- Floor plate of a six-wheel robot chassis, 5,000 a year. Positions are from its centre, x forward, y left.
- Eight M3 posts stand on it at x ±21 and ±133, y ±33, and carry another deck 30 mm above.
- Three axle brackets bolt beneath at x 0 and ±105: M3 at y ±9, with 3 mm pegs at (7, 11) and (−7, −11) from each axle's centre. Each must stay square within 0.5° under 2.3 N m of twist.
- At each axle a 14 mm shock slopes through the plate's level on both sides, from y 28 outward.
- Motor sockets, necks 7 × 10 mm, snap in at x 66, 46 and −66, y ±8.
- Keyed inlets, 16 × 8.2 mm, sit at x 42, y 32 and 20.5, with M2.5 screws 12.5 mm either side.
- An M12 toggle switch, body 18 × 29 mm with a 2.8 mm key 11 mm from its axis, points outward at the left edge near x −52.
- Small boards need spare holes.

The plate mostly locates things, so one flat sheet that holds every position from a single tool suits it. I use 2 mm aluminium 5052-H32, pierced and blanked in one stroke, then deburred, bent up at the left edge and painted.

At 280 × 80 mm the edge lies 7 mm outside the end posts. Six notches, 30 mm long and cut in to y 19, leave 8 mm fore and aft of each shock. The pegs enter 3.2 mm holes, 26 mm apart: 0.2 mm of play over 26 mm is 0.44°, inside the half degree.

The switch needs an upright face, so a tab 32 mm wide is bent up from the left edge, with a 3 mm relief on each side of the bend. It rises 28 mm and stays under the upper deck. The switch hole is 18 mm up, so the 18 mm body clears the plate by 9 mm. A second hole takes the key and stops the switch turning.

Holes of 3 mm on a 14 × 12 mm grid fill the rest, wherever 3 mm of metal remains round them.

The part in FreeCAD (millimetres):

```python
"""Lower deck."""

import math
import FreeCAD as App
import Part
from FreeCAD import Vector

SHEET = 2
BEND_R = 2
M3_CLEAR = 3.4  # bolted flat
M25_CLEAR = 2.6
DECK_L, DECK_W, DECK_R = 280, 80, 4
GRID_D, GRID_X, GRID_Y, GRID_COLUMNS, GRID_ROWS = 3, 14, 12, 20, 6
GRID_WEB = 3  # least metal between a grid hole and any other cut
AXLE_PITCH = 105
AXLES = (AXLE_PITCH, 0, -AXLE_PITCH)
NOTCH_L, NOTCH_Y, NOTCH_R = 30, 19, 3  # the shocks pass through these
POSTS = [(x, y) for x in (133, 21, -21, -133) for y in (33, -33)]
PANEL_X, PANEL_W, PANEL_H, PANEL_R, RELIEF = -AXLE_PITCH / 2, 32, 28, 4, 3  # the switch's tab, bent up from the lower deck's left edge
SWITCH_Z, SWITCH_HOLE, KEY_D, KEY_Y = 18, 12.3, 3, 11  # above the lower deck; the key stops the switch turning
PANEL_Y = DECK_W / 2 - SHEET
HINGE_BOLT_Y = 9
PEGS = [(7, 11), (-7, -11)]
PEG_HOLE = 3.2
PLUG_W = 16
PLUG_T = 8.2
PLUG_SCREW_X = 12.5
PLUG_X, PLUG_Y = 42, {1: 32, -1: 20.5}  # the two inlets, both left of the centre line
SOCKET_X, SOCKET_Y = dict(zip(AXLES, (66, 46, -66))), 8
SOCKET_NECK = (7, 10)
PANEL_PLAY = 0.2
BOTH = (1, -1)


def outline(corners):
    """A face from corners (x, y) or (x, y, radius)."""
    points = [Vector(c[0], c[1], 0) for c in corners]
    turns = []
    for i, (corner, c) in enumerate(zip(points, corners)):
        if len(c) == 2:
            turns.append([corner])
            continue
        radius = c[2]
        back = (points[i - 1] - corner).normalize()
        ahead = (points[(i + 1) % len(points)] - corner).normalize()
        half = back.getAngle(ahead) / 2
        reach = radius / math.tan(half)
        middle = corner + (back + ahead).normalize() * (radius / math.sin(half) - radius)
        turns.append([corner + back * reach, middle, corner + ahead * reach])
    edges = []
    for i, turn in enumerate(turns):
        edges.append(Part.LineSegment(turns[i - 1][-1], turn[0]).toShape())
        if len(turn) == 3:
            edges.append(Part.Arc(*turn).toShape())
    return Part.Face(Part.Wire(edges))


def oblong(x, y, length, width, radius):
    return [(x + i * length / 2, y + j * width / 2, radius) for i, j in ((-1, -1), (1, -1), (1, 1), (-1, 1))]


def keyed(x, y, length, width, key):
    """An oblong with two corners cut off at its +x end."""
    a, b = length / 2, width / 2
    return [(x - a, y - b, 1), (x + a - key, y - b, 1), (x + a, y + key - b, 1), (x + a, y + b - key, 1), (x + a - key, y + b, 1), (x - a, y + b, 1)]


def panel_root():
    """The lower deck's left edge at the switch's tab, from front to rear."""
    half, floor = PANEL_W / 2, PANEL_Y - BEND_R - SHEET
    front = [(half + RELIEF, DECK_W / 2, 1), (half + RELIEF, floor, 1), (half, floor, 1), (half, PANEL_Y - BEND_R)]
    return [(PANEL_X + s * x, *rest) for s in BOTH for x, *rest in front[::s]]


def deck_cuts():
    """The deck's face with its windows, and its holes (x, y, d)."""
    edge = oblong(0, 0, DECK_L, DECK_W, DECK_R)
    holes = [(x, y, M3_CLEAR) for x, y in POSTS]
    right = [(x + i * NOTCH_L / 2, -y, NOTCH_R) for x in AXLES[::-1] for i, y in ((-1, DECK_W / 2), (-1, NOTCH_Y), (1, NOTCH_Y), (1, DECK_W / 2))]
    left = [(-x, -y, r) for x, y, r in right]
    edge = [edge[0], *right, *edge[1:3], *left[:8], *panel_root(), *left[8:], edge[3]]
    windows = [oblong(x, s * SOCKET_Y, *(size + PANEL_PLAY for size in SOCKET_NECK), 1) for x in SOCKET_X.values() for s in BOTH]
    windows += [keyed(PLUG_X, y, PLUG_W + PANEL_PLAY, PLUG_T + PANEL_PLAY, 2) for y in PLUG_Y.values()]
    holes += [(x, s * HINGE_BOLT_Y, M3_CLEAR) for x in AXLES for s in BOTH]
    holes += [(x + a, b, PEG_HOLE) for x in AXLES for a, b in PEGS]
    holes += [(PLUG_X + s * PLUG_SCREW_X, y, M25_CLEAR) for y in PLUG_Y.values() for s in BOTH]
    plate = outline(edge).cut([outline(w) for w in windows]).Faces[0]
    for i in range(GRID_COLUMNS):
        for j in range(GRID_ROWS):
            x = (i - (GRID_COLUMNS - 1) / 2) * GRID_X
            y = (j - (GRID_ROWS - 1) / 2) * GRID_Y
            spot = Part.Vertex(x, y, 0)
            inside = plate.distToShape(spot)[0] < 1e-6
            from_cuts = min(wire.distToShape(spot)[0] for wire in plate.Wires)
            from_holes = min(math.hypot(x - a, y - b) - d / 2 for a, b, d in holes)
            if inside and min(from_cuts, from_holes) >= GRID_D / 2 + GRID_WEB:
                holes.append((x, y, GRID_D))
    return plate, holes


def deck():
    plate, holes = deck_cuts()
    return plate.extrude(Vector(0, 0, SHEET)).cut([Part.makeCylinder(d / 2, SHEET, Vector(x, y, 0)) for x, y, d in holes])


PANEL_HOLES = [(PANEL_X, SWITCH_HOLE), (PANEL_X - KEY_Y, KEY_D)]

root, outer, top = PANEL_Y - BEND_R, PANEL_Y + SHEET, SHEET + PANEL_H

bend = outline([(root, 0), (outer, 0, BEND_R + SHEET - 0.001), (outer, top - PANEL_R), (PANEL_Y, top - PANEL_R), (PANEL_Y, SHEET, BEND_R - 0.001), (root, SHEET)])
bend.Placement = App.Placement(Vector(PANEL_X - PANEL_W / 2, 0, 0), App.Rotation(Vector(0, 1, 0), Vector(0, 0, 1), Vector(1, 0, 0), "XYZ"))
bend = bend.extrude(Vector(PANEL_W, 0, 0))

tab = outline(oblong(PANEL_X, top - 2 * PANEL_R, PANEL_W, 4 * PANEL_R, PANEL_R))
tab.Placement = App.Placement(Vector(0, PANEL_Y, 0), App.Rotation(Vector(1, 0, 0), 90))
tab = tab.extrude(Vector(0, SHEET, 0))

plate = deck().fuse(bend.fuse(tab)).removeSplitter()
plate = plate.cut([Part.makeCylinder(d / 2, SHEET, Vector(x, PANEL_Y, SHEET + SWITCH_Z), Vector(0, 1, 0)) for x, d in PANEL_HOLES])

result = plate
Part.show(result)
```
